What this part has to do, measured down from the joint face and from the outline's centre, +y toward the lead:

- Close the lower end of a micro servo, 12.2 x 23.5 with 0.7 corners. IP42.
- Carry a circuit board, 9 wide, y -1 to 10.5, whose lower face lies at the joint. Foam presses it down; its components hang below.
- Centre itself in the case's hollow, 10.2 wide beside the board.
- Clear a motor at y -6.3, 10 x 8, ending 1.9 down, with solder tags to 2.7 down.
- Grip a flat lead of three 1 mm cores that leaves at the +y end, just under the joint.
- Take four screws, 1.2 mm, at 9.3 x 20.6. Their heads are 2.3 x 0.5, seat 3.3 down and may not stand proud.
- Stay within 5.5 of depth.
- Number needed: 100,000 a year.

A shell with this many small supports is cheapest moulded; glass-filled nylon keeps the thin walls stiff under the screw heads.

The cover is 3.9 deep with a 0.9 floor, which leaves 3.0 for components and 0.3 under the motor's tags. Ledges at the joint face reach in to x 4.1, so they hold 0.4 of the board's edge on each side. On them stand pegs 0.4 wide and 0.5 high. They fit the 0.6 gap between board and case, and so centre both. Two ribs end 0.2 below the motor.

The lead's notch is 3.1 x 1.0. A bead across it stands 0.2 high, so the 1 mm cores are squeezed into 0.8 against the case. Each corner has a recess 0.6 deep, which hides the 0.5 screw head, and a 1.4 hole. The mould parts at the rim, with the gate beside the lead, so the visible faces stay clean.

The part in CadQuery (millimetres):

```python
"""Bottom cover. z = 0 is its outer underside, and the joint face lies at z = 3.9."""

import cadquery as cq

LENGTH, WIDTH, CORNER = 23.5, 12.2, 0.7
BOTTOM_H, CASE_H = 3.9, 11.8
JOINT_Z = BOTTOM_H + CASE_H  # far end of the case; this cover's own joint face is at BOTTOM_H
WALL = 0.8
DRAFT, CORE_DRAFT = 1, 0.5
INSIDE_R = 0.3
SCREW_PITCH_X, SCREW_PITCH_Y = 9.3, 20.6
SCREW_CLEAR_D = 1.4
SCREW_BOSS_D = 2.7
OUTPUT_Y, GEAR_CENTRES = 5.6, 6.2
MOTOR_CENTRES = 5.7
PIN_Y = OUTPUT_Y - GEAR_CENTRES
MOTOR_Y = PIN_Y - MOTOR_CENTRES
EDGE_R = 0.25
RIB_T = 0.8
BORE_W = 10.2
CASE_PLAY = 0.1  # a side, round the motor
DECK_SEAT_DEPTH = 1.7
MOTOR_D = 10
MOTOR_FLATS = 8
MOTOR_L = 12
MOTOR_Z = JOINT_Z - DECK_SEAT_DEPTH  # upper end of the motor's body
RECESS_R, RECESS_H = 1.7, 0.6
FLOOR_T = 0.9
LEDGE_X, LEDGE_YS, PEG_H = 4.1, (0.2, 5.4), 0.5
MOTOR_REST_X, MOTOR_FLOAT = 3.6, 0.2
BOARD_W = 9
BOARD_PLAY = 0.1
NOTCH_W, NOTCH_H, GRIP_D, GRIP_H = 3.1, 1, 0.6, 0.2


def level(z, y=0):
    """A level workplane with its origin on the centre line."""
    return cq.Workplane("XY", origin=(0, y, z))


def screw_cylinders(d, h):
    """A cylinder up from z = 0 at each screw."""
    return level(0).rarray(SCREW_PITCH_X, SCREW_PITCH_Y, 2, 2).circle(d / 2).extrude(h)


def flatted_round(d, across_x, across_y):
    return cq.Sketch().circle(d / 2).rect(across_x, across_y, mode="i")


def cover_mouth():
    """The opening of the cover, between its four screw bosses."""
    # the circles start on their outer side, so that no vertex falls inside the opening
    bosses = [
        cq.Location((side * SCREW_PITCH_X / 2, end * SCREW_PITCH_Y / 2, 0), (0, 0, 1), turn)
        for side, turn in ((1, 0.0), (-1, 180.0))
        for end in (1, -1)
    ]
    return (
        cq.Sketch()
        .rect(WIDTH - 2 * WALL, LENGTH - 2 * WALL)
        .push(bosses)
        .circle(SCREW_BOSS_D / 2, mode="s")
        .reset()
        .vertices()
        .fillet(INSIDE_R)
    )


def rib(x0, x1, y, z0, z1, draft=CORE_DRAFT):
    """A pair of cross ribs from x0 out to x1 on both sides, drafted from z0 toward z1."""
    x = (x0 + x1) / 2
    return level(z0, y).pushPoints([(-x, 0), (x, 0)]).rect(x1 - x0, RIB_T).extrude(z1 - z0, taper=draft)


def bottom_cover_skin():
    """The outside of the bottom cover, solid, with a recess for each screw head."""
    outline = cq.Sketch().rect(WIDTH, LENGTH).vertices().fillet(CORNER)
    skin = (
        level(BOTTOM_H)
        .workplane(invert=True)
        .placeSketch(outline)
        .extrude(BOTTOM_H, taper=DRAFT)
        .faces("<Z")
        .edges()
        .fillet(EDGE_R)
    )
    recesses = (
        level(0)
        .rarray(SCREW_PITCH_X + 2 * RECESS_R, SCREW_PITCH_Y + 2 * RECESS_R, 2, 2)
        .rect(4 * RECESS_R, 4 * RECESS_R)
        .extrude(RECESS_H)
        .edges("|Z")
        .fillet(RECESS_R)
    )
    return skin.cut(recesses)


motor_end = MOTOR_Z - MOTOR_L - MOTOR_FLOAT
room = (
    level(BOTTOM_H)
    .workplane(invert=True)
    .placeSketch(cover_mouth())
    .extrude(BOTTOM_H - FLOOR_T, taper=CORE_DRAFT)
    .faces("<Z")
    .edges()
    .fillet(EDGE_R)
)
room = room.cut(screw_cylinders(2 * (RECESS_R + WALL), RECESS_H + WALL))
motor_room = (
    level(motor_end, MOTOR_Y)
    .placeSketch(flatted_round(MOTOR_D + 2 * CASE_PLAY, WIDTH, MOTOR_FLATS + 2 * CASE_PLAY))
    .extrude(BOTTOM_H - motor_end)
)
room = room.union(motor_room)
room = room.cut(rib(MOTOR_REST_X, WIDTH / 2, MOTOR_Y, 0, motor_end))
for y in LEDGE_YS:
    room = room.cut(rib(LEDGE_X, WIDTH / 2, y, 0, BOTTOM_H))

cover = bottom_cover_skin().cut(room)
peg_w = (BORE_W - BOARD_W) / 2 - 2 * BOARD_PLAY
peg_x = (BORE_W + BOARD_W) / 4
for y in LEDGE_YS:  # pegs centre the cover in the case, and the board between them
    pegs = (
        level(BOTTOM_H, y)
        .pushPoints([(-peg_x, 0), (peg_x, 0)])
        .rect(peg_w, RIB_T - BOARD_PLAY)
        .extrude(PEG_H, taper=3 * DRAFT)
    )
    cover = cover.union(pegs)
cover = cover.cut(screw_cylinders(SCREW_CLEAR_D, BOTTOM_H))
# the lead's exit
cover = cover.cut(level(BOTTOM_H - NOTCH_H, LENGTH / 2).box(NOTCH_W, 3 * WALL, NOTCH_H, centered=(True, True, False)))
# a bead pinches the lead against the case
bead = (
    cq.Workplane("YZ", origin=(0, LENGTH / 2 - WALL / 2, BOTTOM_H - NOTCH_H + GRIP_H - GRIP_D / 2))
    .circle(GRIP_D / 2)
    .extrude(NOTCH_W / 2, both=True)
)
cover = cover.union(bead)

result = cover
```
